- Ties a drone's sheet deck to a frame tube that runs under the deck's edge.
- Datum: the corner where the deck's underside meets the plane of the tube's inner side.
- Deck: 1 mm aluminium, with a hole for a 3 mm rivet 8.5 mm in from the datum.
- Tube: painted aluminium, 30 mm high, its top level with the deck's underside, with R6 corners and a 1 mm wall that should not be drilled here.
- Free length along the tube: 41 mm one way from the rivet and 29 mm the other, between a bracket and a lead's grommet.
- Load: 60 N up or down, a quarter of the batteries' weight at full thrust.
- Outdoors, with vibration; 400 a year.

One side can be riveted and the other cannot be drilled, so the cleat is an angle: riveted to the deck, bonded to the tube.

The leg on the tube drops 20 mm. The first 6 mm face the tube's rounded corner and hold nothing, which leaves 14 x 30 mm, or 420 mm², of bond. 60 N over that is 0.14 MPa of shear. The load acts 8.5 mm from the tube, so it also pries at the bond with 0.51 N m, or 17 N mm on each millimetre of width. A stiff leg would spread this over all 14 mm, but 1 mm sheet bends and puts it on the first millimetre or two of glue, as peel of some 30 MPa in a 0.1 mm bond. There the glue's toughness counts: with a bending stiffness of 5800 N mm² per millimetre of width, the leg brings 17² / (2 x 5800), or 0.025 N/mm, to tear the bond open. A toughened epoxy withstands about 1 N/mm; a brittle one, at about 0.1 N/mm, leaves too little for vibration and should not be used here. The tube's paint comes off under the leg first, or the bond would hold no better than the paint. The 30 mm width fits the free length on both sides of the rivet.

The leg under the deck reaches 16 mm, which puts the rivet near its middle. 60 N at 8.5 mm bends the 1 mm sheet with 0.51 N m; over 5 mm³ that is about 100 MPa, which 5052-H32 takes. This alloy also folds well at an inside radius of 1 mm. Each cleat is laser cut with its 3.1 mm hole and folded once.

The model, in build123d:

```python
"""Deck cleat. The heel lies on the origin, in the corner between deck and tube"""

from build123d import *

RIVET_HOLE = 3.1
THIN = 1
TUBE_W = 25
TUBE_AT = 328
TUBE_IN = TUBE_AT - TUBE_W / 2
CLEAT_AT, CLEAT_SIZE = (307, 168), (16, 30, 20)
ON_FLOOR = (Align.CENTER, Align.CENTER, Align.MIN)
CUT = Mode.SUBTRACT
Z = Vector(0, 0, 1)


def peg(d, start, along, length, mode=Mode.ADD):
    with Locations(Plane(start, z_dir=along)):
        Cylinder(d / 2, length, align=ON_FLOOR, mode=mode)


def drilled(d, start, along, depth):
    peg(d, start, along, depth, CUT)


def folded(points, t, r, plane):
    """The section of a sheet whose middle runs through points, with square bends of inside radius r."""
    with BuildSketch(plane, mode=Mode.PRIVATE) as section:
        with BuildLine():
            FilletPolyline(*points, radius=r + t / 2)
        trace(line_width=t)
    return section.sketch


reach, width, drop = CLEAT_SIZE
with BuildPart() as cleat:
    extrude(folded([(-reach, -THIN / 2), (-THIN / 2, -THIN / 2), (-THIN / 2, -drop)], THIN, THIN, Plane.XZ), width / 2, both=True)
    drilled(RIVET_HOLE, (CLEAT_AT[0] - TUBE_IN, 0, 0), -Z, THIN)

result = cleat.part
```
